- Guard on the underside of a suction pool cleaner. The cleaner's two tubes rise from its foot at 45°, and steps or ladder feet must not get in beneath them.
- Datum: the tube axis, which crosses the foot's vertical axis 31 mm above the floor; "along" is up the axis from there.
- Two clips hold its ends, both centred 46.2 mm below the axis. Their slots are 16.4 × 4.4 mm at the narrow end.
- The lower clip is entered downward at 100.5 along and ends at 71.5. The upper is entered upward at 531 and ends at 553.
- A flexible floor seal of 205 mm radius surrounds the foot.
- The owner fits and removes it without tools.
- It holds a 50 N snag, and survives knocks in the pool and in a dropped carton.

A part that takes knocks and is bent into place by hand wants a tough, flexible plastic: HDPE, injection moulded. It is moulded on edge, already in its bow.

The band is 20 mm wide and 4 mm thick. It swings out to about 225 mm from the tube axis and passes 18 mm above the floor, beyond the seal's edge, so an obstacle meets the strap before it can get under the tubes.

Each end narrows to 16 mm and is split by a 7 mm slit into two prongs. Their barbs stand 1 mm proud of the slot at each side and catch on its far end. Together they bear on about 7 mm², so 50 N makes 7 MPa. The tips reach 7 mm past the clip, where fingers can pinch them to let go. Shoulders stop 0.5 mm short of the clip's mouth. The slits are formed by a slide at each end of the mould.

The part in CadQuery (millimetres):

```python
"""Bumper strap. Z runs up the tube axis from the datum, and -X points square to it, to the side below the tubes."""

import math
import cadquery as cq

RIB = 3
DRAFT = 1
PLAY = 0.25
SLOT_RIBS = (99, 86, 73)
SLOT_MOUTH, SLOT_END = SLOT_RIBS[0] + RIB / 2, SLOT_RIBS[-1] - RIB / 2
STRAP_X, STRAP_WIDTH, STRAP_THICK = -46.2, 20, 4
STRAP_CORNERS = [(STRAP_X, 490, 110), (-181, 329, 400), (-248, 186, 52), (STRAP_X, 160, 42)]
LATCH_WIDTH, LATCH_SLIT, LATCH_ARM, LATCH_HEAD, LATCH_BARB, SLOT_PLAY = 16, 7, 19, 7, 1, 0.2
COLLAR_START, COLLAR_END = 531, 553


def tan(angle):
    return math.tan(math.radians(angle))


def strap_bow(start, end):
    """The strap's centre line, with each corner rounded to its own radius."""
    points = [start, *[c[:2] for c in STRAP_CORNERS], end]
    bow = cq.Workplane("XZ").moveTo(*start)
    for before, (x, z, radius), after in zip(points, STRAP_CORNERS, points[2:]):
        corner = cq.Vector(x, z)
        back = (cq.Vector(*before) - corner).normalized()
        ahead = (cq.Vector(*after) - corner).normalized()
        trim = radius / math.tan(back.getAngle(ahead) / 2)
        arc_start, arc_end = corner + back * trim, corner + ahead * trim
        bow = bow.lineTo(arc_start.x, arc_start.y).tangentArcPoint((arc_end.x, arc_end.y), relative=False)
    return bow.lineTo(*end)


def strap_ends():
    """(mouth of the clip, face on which the barbs catch, way in) at the lower clip and at the upper."""
    return [(SLOT_MOUTH, SLOT_END, -1), (COLLAR_START, COLLAR_END, 1)]


def latch_slit(catch, way):
    """The gap between the two prongs, open past their tips."""
    length = LATCH_ARM + LATCH_HEAD + LATCH_SLIT
    return (
        cq.Workplane("YZ", origin=(STRAP_X + STRAP_THICK, 0, 0))
        .center(0, catch + way * (length / 2 - LATCH_ARM))
        .slot2D(length, LATCH_SLIT, 90)
        .extrude(-2 * STRAP_THICK, taper=DRAFT)
    )


half, shank, barb = STRAP_WIDTH / 2, LATCH_WIDTH / 2, LATCH_WIDTH / 2 + SLOT_PLAY + LATCH_BARB
edge, top = STRAP_THICK / 2 - half * tan(1.5), COLLAR_END + LATCH_HEAD

bow = strap_bow((STRAP_X, top), (STRAP_X, SLOT_END - LATCH_HEAD))
section = (
    cq.Sketch()
    .polygon([(STRAP_THICK / 2, 0), (edge, half), (-edge, half), (-STRAP_THICK / 2, 0), (-edge, -half), (edge, -half),
              (STRAP_THICK / 2, 0)])
    .vertices(">Y or <Y")
    .fillet(1.2)
    .reset()
)
strap = cq.Workplane("XY", origin=(STRAP_X, 0, top)).placeSketch(section).sweep(bow)

# the shoulders stop at the clip's mouth, and the barbs stand free beyond its far end
for mouth, catch, way in strap_ends():
    shoulder, tip = mouth - way * 2 * PLAY, catch + way * LATCH_HEAD
    notch = [(half + 1, shoulder), (shank, shoulder), (shank, catch), (barb, catch), (barb, catch + way), (shank - 1, tip),
             (half + 1, tip)]
    for side in (1, -1):
        strap = strap.cut(
            cq.Workplane("YZ", origin=(STRAP_X, 0, 0))
            .polyline([(side * y, z) for y, z in notch])
            .close()
            .extrude(STRAP_THICK, both=True)
        )
    strap = strap.cut(latch_slit(catch, way))

result = strap
```
